- Job: the hollow shaft of a robot joint's motor. It drives a strain wave gear and carries rotor, brake hub and encoder ring.
- Datum: the gear hub's face, z = 0, positive to the rear.
- Gear hub: 50.04 mm bore over z = 0 to 4.5; four M3 screws on 40 mm at 45°, 6 mm into the shaft.
- Seal lip: 50 mm, z = 23.5 to 28.5.
- Front bearing 50 × 65 × 7 at z = 30.5 to 37.5, slid on from the front. It locates the shaft both ways against 422 N. Free space ahead of it: 2 mm long, 61 mm across.
- Bearing nut, 58 mm bore, to z = 42.5; windings, 73 mm bore, behind z = 43.5.
- Rotor: 57 mm bore, z = 48.5 to 83.5.
- Rear bearing 35 × 47 × 7 at z = 90.5 to 97.5.
- Brake hub: 34 mm bore, 32 mm across flats, z = 102.5 to 124.5.
- Encoder ring: 31 mm bore, z = 124.5 to 127.5.
- A separate 24 mm tube turns inside.
- 5 N m, 3,300 rpm; brake 7.5 N m. 400 a year.

Everything sits on one axis, so the shaft is a row of seats that grow from both ends toward the rotor. It is turned from 42CrMo4, with the bearing seats and seal track ground.

The 26 mm bore clears the inner tube by 1 mm. Strength is not the limit: at the brake's flats, 7,500 N mm / 3,590 mm³ is 2 MPa.

The front bearing lies between a 53 mm shoulder and a snap ring in a groove 0.5 mm deep. That ring fits the 2 mm space, and 422 N over about 78 mm² loads the groove's flank with 5 MPa. The groove's front flank lies 8.5 mm from the shoulder, which the 7 mm bearing and the 1.5 mm ring just fill: the nominal axial play is nil, and the groove's spare 0.05 mm lies under the bearing. So the 8.5 mm may only be toleranced upward, or the ring may not go in.

The rotor seat is 56.9 mm, which gives adhesive 0.05 mm all round, and a 61 mm collar sets the rotor's place. Two flats, 31.94 mm apart, drive the brake hub without a key. Four blind M3 threads in the thick front wall hold the gear's hub.

CAD program (build123d, mm):

```python
"""Large motor shaft. The gear hub's face, the brief's datum, lies at z = -74.5 here; z grows to the rear, as in the brief."""

import functools
import math
from collections import namedtuple
from types import SimpleNamespace
from build123d import *

Z = Vector(0, 0, 1)
LEAD = -0.5  # in an outline, a third number is a corner's radius; a negative one is a chamfer
SLIP = 0.06
BOND = 0.1
K5 = 0.01
NECK_RING_T = 1
BOARD_T = 1.6
CAP_POST = 25
BEARING_W = 7
SEAL_W = 5
RING_NUT_H = 5
SNAP_RING, SNAP_GROOVE = (2.3, 1.5), (0.5, 1.55)  # the type SW snap ring before the front bearing's inner ring, and its groove: radial and axial sizes
CAM_WEB = 4
ARM_REAR = SimpleNamespace(name="Arm", drive="Arm", bearing=(35, 47), shaft_bore=26, brake_seat=34, flats=32, ring_seat=31, brake_d=74, brake_h=23, brake_pcd=64, brake_nm=5,
                           m=4, brake_screw=25, post_r=48, tube=(24, 20), motor_ring=(65, 50), output_ring=45, board=(108, 24), bridged=True, grommet=15)
SHOULDER_REAR = SimpleNamespace(**vars(ARM_REAR) | dict(drive="Shoulder", brake_d=84, brake_pcd=74, brake_nm=7.5))


def joint_size(**sizes):
    """One size of joint module. z runs along its axis from the neck's centre line toward the cap; the neck points along +x."""
    j = SimpleNamespace(**sizes)
    j.r, j.mouth, j.waist = j.d / 2, j.gear_d + 1, (j.d - j.cap_w) / 2
    j.ring_seat, j.ring_w = j.neck_d - 2 * NECK_RING_T, j.spigot - 1
    j.z_shoulder = -j.front - 1  # where the next link stops on the output flange
    j.z_spline = j.z_shoulder + j.collar
    j.z_roller = j.z_spline + j.spline_h
    j.z_brim = j.z_roller + j.roller_h
    j.z_adapter = j.z_brim + j.brim
    j.z_casing = j.z_adapter + j.plate
    j.z_seat = j.z_casing + j.plate
    j.z_room = j.z_seat + j.bulkhead
    j.z_stator = j.z_casing + 3
    j.z_wall = j.z_stator + j.stator_h + 2
    j.z_brake = j.z_wall + 10
    j.z_rings = j.z_brake + j.rear.brake_h + 1
    j.z_board = j.z_rings + 11
    j.z_boss = j.z_board + BOARD_T + CAP_POST
    j.z_cam = j.z_spline + SEAL_W + CAM_WEB + 4.5
    j.z_nut = j.z_casing + 2 - RING_NUT_H
    j.z_bearing = j.z_nut - BEARING_W
    j.nut_d, j.inner_seal = j.bearing[1] + 3, j.cam_pcd + 7
    return j


LARGE = joint_size(name="Large", d=170, bulge=32, front=96, top=104, cap_w=154, cap_edge=13, cap_low=36, cap_high=89, wall=5,
                   neck=108, neck_d=160, blend=6, spigot_d=146, spigot=20, spigot_wall=14, link_m=6, link_screw=20,
                   gear_size=40, ratio=160, gear_d=160, gear_pcd=148, spline_d=134, spline_pcd=120, cup_d=102, brim_pilot=126, m=6, gear_screw=55, flange_screw=40,
                   collar=9, cord=3, spline_h=18, roller_h=26, brim=4, plate=6, bulkhead=18,
                   bearing=(50, 65), cam_pcd=40, casing_d=130, stator_d=115, stator_h=45, rotor_d=70, rotor_seat=57, lead_r=48, lead_hole=16, torque=5, rpm=3300, amps=30, rear=SHOULDER_REAR)
PITCH = {2: 0.4, 3: 0.5, 4: 0.7, 5: 0.8, 6: 1, 8: 1.25, 10: 1.5, 12: 1.75, 16: 2}
Drilling = namedtuple("Drilling", "at along d depth thread pitch sink recess reamed blind", defaults=(0, 0, 0, None, False, False))


def polar(r, angle, z=0.0):
    return Vector(r * math.cos(math.radians(angle)), r * math.sin(math.radians(angle)), z)


def circle_of(d, count, z, start=None):
    """Even points on a pitch circle; they straddle the x axis unless a first angle is given."""
    return [polar(d / 2, (180 / count if start is None else start) + k * 360 / count, z) for k in range(count)]


def plain(points, along, d, depth, **more):
    return [Drilling(Vector(p), along, d, depth, **more) for p in points]


def tapped(points, along, m, thread, blind=False, pitch=None):
    """Tapped holes; a blind one is drilled three pitches deeper than its thread."""
    pitch = pitch or PITCH[m]
    return plain(points, along, m, thread + 3 * pitch * blind, thread=thread, pitch=pitch, blind=blind)


def tap_drill(hole):
    return round((hole.d - hole.pitch) * 20) / 20


def outline(points, plane=Plane.XY):
    """A sketch through the points, with their corners rounded or chamfered."""
    with BuildSketch(plane) as shape:
        turning = sum(a[0] * b[1] - a[1] * b[0] for a, b in zip(points, [*points[1:], points[0]]))
        Polygon(*[p[:2] for p in points][::1 if turning > 0 else -1], align=None)
        for u, v, size in (p for p in points if len(p) > 2 and p[2]):
            corner = min(shape.vertices(), key=lambda c: math.hypot(c.X - u, c.Y - v))
            fillet(corner, size) if size > 0 else chamfer(corner, -size)
    return shape.sketch


def half_section(profile):
    return outline([(d / 2, *rest) for d, *rest in profile], Plane.XZ)


def turn(profile, mode=Mode.ADD):
    """Revolves a profile of (diameter, z) about z."""
    revolve(half_section(profile), Axis.Z, mode=mode)


def ring(outer, inner, z0, z1, edge=LEAD):
    return [(inner, z0, edge * bool(inner)), (outer, z0, edge), (outer, z1, edge), (inner, z1, edge * bool(inner))]


@functools.cache
def hole_shape(hole):
    """The room of a hole from z = 0 upward; a thread stands at its major diameter."""
    core, over = tap_drill(hole) if hole.blind and hole.thread else hole.d, 0 if hole.blind else 0.01
    mouth = [(hole.d, 0)]
    if hole.sink:
        mouth = [(hole.sink + 1, -0.5), (hole.d, (hole.sink - hole.d) / 2)]
    if hole.recess:
        mouth = [(hole.recess[0], 0), hole.recess, (hole.d, hole.recess[1])]
    step = [(hole.d, hole.thread), (core, hole.thread)] if core != hole.d else []
    with BuildPart() as room:
        turn([(0, mouth[0][1]), *mouth, *step, (core, hole.depth + over), (0, hole.depth + (over or 0.3 * core))])
    return room.part


def drill(holes):
    add([Plane(h.at, z_dir=h.along) * hole_shape(h._replace(at=None, along=None)) for h in holes], mode=Mode.SUBTRACT)


def block(x, y, z, r=0, axis=Axis.Z, mode=Mode.ADD):
    """A box between the pairs x, y and z, with its edges along the axis rounded."""
    solid = Solid.make_box(*(abs(b - a) for a, b in (x, y, z)), Plane((min(x), min(y), min(z))))
    add(solid.fillet(r, solid.edges().filter_by(axis)) if r else solid, mode=mode)


def span(size, middle=0.0):
    return middle - size / 2, middle + size / 2


def motor_shaft_profile(j):
    front, rear, r = j.bearing[0] + K5, j.rear.bearing[0] + K5, j.rear
    return [(r.shaft_bore, j.z_cam, LEAD), (front, j.z_cam, LEAD), (front, j.z_nut), (front + 3, j.z_nut), (front + 3, j.z_casing + 4),
            (j.rotor_seat + 4, j.z_casing + 4), (j.rotor_seat + 4, j.z_stator + 5), (j.rotor_seat - BOND, j.z_stator + 5), (j.rotor_seat - BOND, j.z_wall - 5, LEAD),
            (rear + 3, j.z_wall - 5), (rear + 3, j.z_wall), (rear, j.z_wall), (rear, j.z_brake - 1), (r.brake_seat - SLIP, j.z_brake), (r.brake_seat - SLIP, j.z_rings, -0.3),
            (r.ring_seat - SLIP, j.z_rings), (r.ring_seat - SLIP, j.z_rings + 3, -0.3), (r.shaft_bore, j.z_rings + 3)]


def motor_shaft_holes(j):
    return tapped(circle_of(j.cam_pcd, 4, j.z_cam), Z, 3, 7, blind=True)


def snap_groove(j):
    """The snap ring's groove in the motor shaft: root diameter, middle, width."""
    depth, width = SNAP_GROOVE
    return j.bearing[0] - 2 * depth, j.z_bearing - SNAP_RING[1] + width / 2, width


j = LARGE

root, middle, width = snap_groove(j)
with BuildPart() as shaft:
    turn(motor_shaft_profile(j))
    turn(ring(j.d, root, *span(width, middle), 0), Mode.SUBTRACT)
    for side in (-1, 1):  # two flats drive the brake's hub
        block(span(j.d), (side * (j.rear.flats - SLIP) / 2, side * j.r), (j.z_brake + 2, j.z_rings + 4), mode=Mode.SUBTRACT)
    drill(motor_shaft_holes(j))

result = shaft.part
```
